Two screws hold a plug-in module in its host and serve as the handles for pulling it out, so 3,000 a year. They are worked by finger, or with a blade if one is stuck.

Measure forward from the host's face, in mm. The host has an M4 thread, 5 deep. The screw runs in a bush whose nose ends at 7.3 with a 4.3 bore. The screw goes in through that bore from the front; afterwards a lip of 3.6 bore is formed inside, from 6.0 to 6.5. Behind the lip the bore is 4.9. A spring round the nose, 7.4 outside, pushes the screw out with up to 6.4 N.

Undone, the screw must leave the host's thread completely yet stay in the bush. Tightened, it clamps against the nose. Expect a 50 N pull on each, and outdoor handling.

From the knob inward the stem has three steps. The neck is 3 mm in diameter, which gives 0.3 mm of float in the lip, and 5.3 mm long: 1.3 mm from the nose's end to the back of the lip, plus 4 mm of travel. A 4.2 mm collar follows; it passes the 4.3 mm bore at assembly but not the finished 3.6 mm lip. The M4 thread is 5.4 mm long.

The whole stem is 11.3 mm. Tightened, the tip reaches 4 mm into the host; undone, it is flush with the host's face. At 50 N the neck carries 50 / 7.07 = 7 MPa, so the pull decides nothing. A blade on a stuck screw loads it far more: 1 Nm twists the neck with 16 x 1,000 / (3.14 x 3³) = 189 MPa of shear. Cold-drawn, this steel yields at about 400 MPa in tension and 230 MPa in shear, which the neck reaches at 1.2 Nm. A hand driver can exceed that, so whoever frees a stuck screw must stop at 1 Nm.

Free-cutting steel 11SMnPb30 turns and threads quickly, which suits 3,000 a year, and is nickel-plated against rust. The knob is 10.5 mm across and 5 mm high, with 36 straight grooves for the fingers and a slot 1 mm wide and 1.2 mm deep for a blade.

The model, in CadQuery:

```python
"""Thumbscrew. z = 0 is the knob's underside."""

import cadquery as cq

KNOB_D, KNOB_H, KNOB_FACE_D, KNOB_CHAMFER, KNOB_SLOT = 10.5, 5, 8, 0.6, (1, 1.2)
KNURL_TEETH, KNURL_DEPTH = 36, 0.25
THUMB_M = 4
THUMB_THREAD_L = 5.4
STOP_D = 4.2
STOP_L = 0.6
NECK_D = 3
TRAVEL = 4
NOSE_H = 1.3
NECK_L = TRAVEL + NOSE_H
STEM_L = NECK_L + STOP_L + THUMB_THREAD_L


def turned(*outline):
    """Revolves an outline of (diameter, z) about Z."""
    return (
        cq.Workplane("XZ")
        .polyline([(d / 2, z) for d, z in outline])
        .close()
        .revolve(360, (0, 0, 0), (0, 1, 0))
    )


tip, stop = -STEM_L, -NECK_L - STOP_L
body = turned((0, tip), (THUMB_M - 1, tip), (THUMB_M, tip + 0.5), (THUMB_M, stop - 0.3), (STOP_D, stop), (STOP_D, -NECK_L), (NECK_D, -NECK_L), (NECK_D, 0),
              (KNOB_D - 0.6, 0), (KNOB_D, 0.3), (KNOB_D, KNOB_H - KNOB_CHAMFER), (KNOB_FACE_D, KNOB_H), (0, KNOB_H))
knurl = (
    cq.Workplane("XY")
    .polarArray(KNOB_D / 2, 0, 360, KNURL_TEETH)
    .polygon(4, 2 * KNURL_DEPTH)
    .extrude(KNOB_H)
)
slot = cq.Workplane("XY", origin=(0, 0, KNOB_H)).box(KNOB_SLOT[0], 2 * KNOB_D, 2 * KNOB_SLOT[1])

result = body.cut(knurl).cut(slot)
```
